A robot's shoulder needs a fixed stop for both ends of its swing. A 24 mm pin hangs from the arm and circles the shoulder axis at a radius of 94 mm. It must be caught when it stands 137.5° either side of straight ahead.

Between pin and stop, at each end, sits a bonded crush pad: 20 mm thick from the pin's surface to the stop, 25 mm wide and 20 mm high. The pad pushes with up to 60 kN along the line from the pin's axis to the pad's back.

The stop stands on a flat iron deck 14 mm thick, which may be drilled. The arm passes 23 mm above the deck. The column's round head takes up everything inside a radius of 78 mm. After a crash the stop is lifted off to renew its pads. We build 300 robots a year.

One piece can serve both directions, because the backs of the two pads lie only 46° apart behind the axis. I make it an arc on the pin's own 94 mm radius, 26 mm wide, so each end face backs the whole 25 mm pad. Its inner edge at 81 mm clears the column head by 3 mm. At 21 mm high it covers the pad and leaves 2 mm under the arm.

Each end is cut square to the line of the push, so the pad isn't forced sideways.

Two M10 screws hold it down, but friction alone isn't enough: even at 50 kN each and a coefficient of 0.15 they hold 15 kN, against 60. Two 12 mm dowels take the shear. Their holes are a press fit here, so they come away with the block. The arm must be taken off first: the dowels reach 13 mm into the deck, and wherever the arm stands, at least one pad lies under it with only 3 mm to rise. The screw heads are sunk 10.5 mm to stay clear of the arm.

It is milled from mild steel bar, which needs no tooling.

The part in CadQuery (millimetres):

```python
"""Stop block. An arc about the shoulder axis, with a stop face at each end."""

import math
import cadquery as cq

CLEAR = {3: 3.4, 4: 4.5, 5: 5.5, 6: 6.6, 10: 11}  # ISO 273 medium
COUNTERBORE = {4: 8, 5: 9.5, 10: 17.5}


def circle_of(pcd, count, start=0.0, x=0.0):
    return [(x + pcd / 2 * math.cos(a), pcd / 2 * math.sin(a)) for a in (math.radians(start + 360 * k / count) for k in range(count))]


J1_RANGE = 137
STOP_MARGIN = 0.5  # degrees past the range: room for a buffer's glue line, swelling and tolerances
J1_STOP = J1_RANGE + STOP_MARGIN
PIN_D = 24
J1_PIN_X = 94
J1_PAD_THICKNESS = 20  # a hard stop's buffer, taken from the pin's surface to the stop
BLOCK_R, BLOCK_WIDTH, BLOCK_HEIGHT, BLOCK_SINK = J1_PIN_X, 26, 21, 10.5
DOWEL_D = 12
BLOCK_CHORD = PIN_D / 2 + J1_PAD_THICKNESS  # from the pin's axis to the block's end, both on one circle
HALF_ANGLE = math.degrees(math.asin(BLOCK_CHORD / 2 / BLOCK_R))
BLOCK_END = circle_of(2 * BLOCK_R, 1, J1_STOP + 2 * HALF_ANGLE)[0]
END_SLOPE = math.tan(math.radians(J1_STOP + HALF_ANGLE))  # the end face is square to the chord
BLOCK_SCREWS, BLOCK_DOWELS = ([circle_of(2 * BLOCK_R, 1, 180 + side * angle)[0] for side in (1, -1)] for angle in (6, 16.5))

# The two end faces lie on the sides of a wedge that opens towards -x
apex_x = BLOCK_END[0] - BLOCK_END[1] / END_SLOPE
far_x = -2 * BLOCK_R
far_y = (far_x - apex_x) * END_SLOPE
wedge = (
    cq.Workplane("XY")
    .polyline([(apex_x, 0), (far_x, far_y), (far_x, -far_y)])
    .close()
    .extrude(BLOCK_HEIGHT)
)

block = (
    cq.Workplane("XY")
    .circle(BLOCK_R + BLOCK_WIDTH / 2)
    .circle(BLOCK_R - BLOCK_WIDTH / 2)
    .extrude(BLOCK_HEIGHT)
    .intersect(wedge)
    .faces(">Z")
    .workplane(origin=(0, 0, 0))
    .pushPoints(BLOCK_SCREWS)
    .cboreHole(CLEAR[10], COUNTERBORE[10], BLOCK_SINK)
    .faces(">Z")
    .workplane(origin=(0, 0, 0))
    .pushPoints(BLOCK_DOWELS)
    .hole(DOWEL_D - 0.02)  # a press fit
)

result = block
```
